Water tank of a window robot, at least 30 ml, used in any attitude. Datum: axis of the nearest wheel, z = 0 on the chassis floor, x outward.

- Gear case: keep beyond x = 33.
- Chassis side wall: x = 64.5 at y = 34, rounding off on a radius of 67.3 towards negative y.
- A screw post limits it to y = 36.
- Sloping housing above: z = 34 at x = 62, higher further in. A 1.5 mm lid has to fit under it too; it closes the open top for good and also carries the screws and hose spigots.
- Filler: a silicone sleeve, 9.9 mm outside, enters along x at y = 0, z = 20.5, from the housing at x = 70.8. Behind x = 60.3 it has a bead 10.8 mm across, which should catch inside the tank.
- Water with mild detergent; no leaks onto the electronics.
- 50,000 a year.

The free space is an odd corner between gear case and side wall, so the tank takes its shape from that: five sides, 27.5 mm wide and 68 mm long, with one corner cut off to clear the round wall. At 30 mm high it holds about 40 ml and leaves room for the lid under the slope.

It is moulded in ABS, open at the top, with 1.5 mm walls and 1° of draft. Upright corners are rounded by 5 mm, the bottom edge by 2.5. The open rim gives the lid a flat face to be welded to.

The filler neck stands out to x = 66.3 and needs a slide in the mould. Its bore is about 9.6 mm, so the sleeve is squeezed by some 0.3 mm. The wall ends near x = 60.3, where the sleeve's bead catches behind it.

The part in build123d (millimetres):

```python
"""Tank. Holds 40 ml.
The origin is the robot's middle, on the pane: the brief's datum lies at x = 0, y = -74, z = 23."""

from build123d import *

PAD_Y = 74  # each wheel's axis from the robot's middle
WALL = 2
DRAFT = 1
FILLER_Z = 43.5
FILLER_HOLE = 9.6
BOTTOM = 21
FLOOR = BOTTOM + WALL
TANK = [(34.5, -40), (34.5, -108), (52, -108), (62, -92), (62, -40)]
TANK_TOP, TANK_WALL = 53, 1.5
NECK_X = 66.3


def tank_plan(grow=0):
    with BuildSketch(mode=Mode.PRIVATE) as plan:
        Polygon(*TANK, align=None)
        fillet(plan.vertices(), 5)
        if grow:
            offset(amount=grow)
    return plan.sketch


def tank_body(inset=0):
    with BuildPart(mode=Mode.PRIVATE) as body:
        with BuildSketch(Plane.XY.offset(TANK_TOP)):
            add(tank_plan(-inset))
        extrude(amount=FLOOR + inset - TANK_TOP, taper=DRAFT)
        fillet(body.edges().group_by(Axis.Z)[0], 2.5 - inset)
    return body.part


neck = Plane((NECK_X, -PAD_Y, FILLER_Z), z_dir=(-1, 0, 0))
with BuildPart() as tank:
    add(tank_body())
    add(Solid.make_cone(FILLER_HOLE / 2 + 1.4, FILLER_HOLE / 2 + 1.5, 5.5, neck))
    add([tank_body(TANK_WALL), Solid.make_cone(FILLER_HOLE / 2 + 0.03, FILLER_HOLE / 2 - 0.07, 8, neck)], mode=Mode.SUBTRACT)

result = tank.part
```
